Background: a tapered half shell holds a newborn's forearm. A strap from one rim already lies over the arm, and this piece comes from the other rim to lock it.

- Where the piece sits, the shell's outer radius falls from 21.5 to 19.6 mm over 15 mm of length. The wall is 2.5 mm.
- The rim has a bar behind a slot of 16.5 x 2.2 mm.
- A 10 mm wide elastic strap, which limits the arm's turn, is later sewn to this piece where it passes the bar.
- The strap beneath is 15 mm wide. It lies single from this piece's bar to 112° round the arm, where its sewn lap begins.
- Snag load: 10 N. Worn hook-and-loop holds 0.05 N/mm² in shear.
- A parent opens it several times a day, and it must not come off the shell.

Make 100 a year.

The taper decides the cut. Over the 106° that this flap covers, its two edges differ by 1.9 mm x 1.85 rad = 3.5 mm. A straight tape would stand off along one edge, so I cut self-gripping tape on a curve of about 140 mm radius.

It is 15 mm wide and 0.8 mm thick, to match the strap and pass the slot. One end is folded round the bar and sewn down on itself, so the flap can't be lost and the elastic has a closed loop to hold on to. The free end stops at 106°, 6° before the strap's sewn lap, and so meets one flat layer.

The grip is about 32 x 15 mm. At 0.05 N/mm² that holds 24 N, more than twice the snag.

CAD program (CadQuery, mm):

```python
"""Forearm flap. Grips its strap over 32 mm."""

import math
import cadquery as cq

WALL = 2.5
OPEN_Y = 3
UPPER_R, FORE_R, WRIST_R, CROOK_R = 22, 23, 16.5, 4
WRIST_Z = 77
BEND_Z = UPPER_R + CROOK_R
STRAP_W = 15
STRAP_T = 0.8
NAP = 0.4
FORE_STRAP_Z = 45
FLAP_RUN = (62, 106)


def polar(radius, angle, center=(0, 0)):
    a = math.radians(angle)
    return center[0] + radius * math.cos(a), center[1] + radius * math.sin(a)


def fore_r(z):
    return FORE_R + (WRIST_R - FORE_R) * (z - BEND_Z) / (WRIST_Z - BEND_Z)


def ribbon(height, radius, run, flare=0.0):
    """The section of a tape round the arm, out through a slot, back over the bar and down onto itself, where it is sewn. flare: what a tapered arm adds at this edge."""
    fold, layer, t = (WALL + STRAP_T) / 2, STRAP_T + NAP, STRAP_T / 2
    x, y = radius - WALL / 2, OPEN_Y - WALL / 2
    landing = math.degrees(math.atan2(y, x) + math.acos((x - 2 * fold + layer) / math.hypot(x, y)))
    bar = (x + flare, y + flare * math.tan(math.radians(landing / 2)))
    inner, outer = bar[0] - fold, bar[0] + fold
    sewn = inner + layer
    middle = (landing + run[0]) / 2
    return (
        cq.Workplane("XY", origin=(0, 0, height))
        # the face towards the bar
        .moveTo(*polar(inner + t, run[1]))
        .threePointArc(polar(inner + t, run[1] / 2), (inner + t, 0))
        .threePointArc((bar[0], t - fold), (outer - t, 0))
        .lineTo(outer - t, bar[1])
        .threePointArc(polar(fold - t, landing / 2, bar), polar(fold - t, landing, bar))
        .lineTo(*polar(sewn - t, landing))
        .threePointArc(polar(sewn - t, middle), polar(sewn - t, run[0]))
        # and back along the other face
        .lineTo(*polar(sewn + t, run[0]))
        .threePointArc(polar(sewn + t, middle), polar(sewn + t, landing))
        .lineTo(*polar(fold + t, landing, bar))
        .threePointArc(polar(fold + t, landing / 2, bar), (outer + t, bar[1]))
        .lineTo(outer + t, 0)
        .threePointArc((bar[0], -fold - t), (inner - t, 0))
        .threePointArc(polar(inner - t, run[1] / 2), polar(inner - t, run[1]))
        .close()
        .val()
    )


def strap_edges(z, run):
    """The lower and the upper edge of a strap or flap round the forearm."""
    lower, upper = fore_r(z - STRAP_W / 2), fore_r(z + STRAP_W / 2)
    return [ribbon(-STRAP_W / 2, upper, run, lower - upper), ribbon(STRAP_W / 2, upper, run)]


tape = cq.Solid.makeLoft(strap_edges(FORE_STRAP_Z, FLAP_RUN), True)

result = cq.Workplane(obj=tape)
```
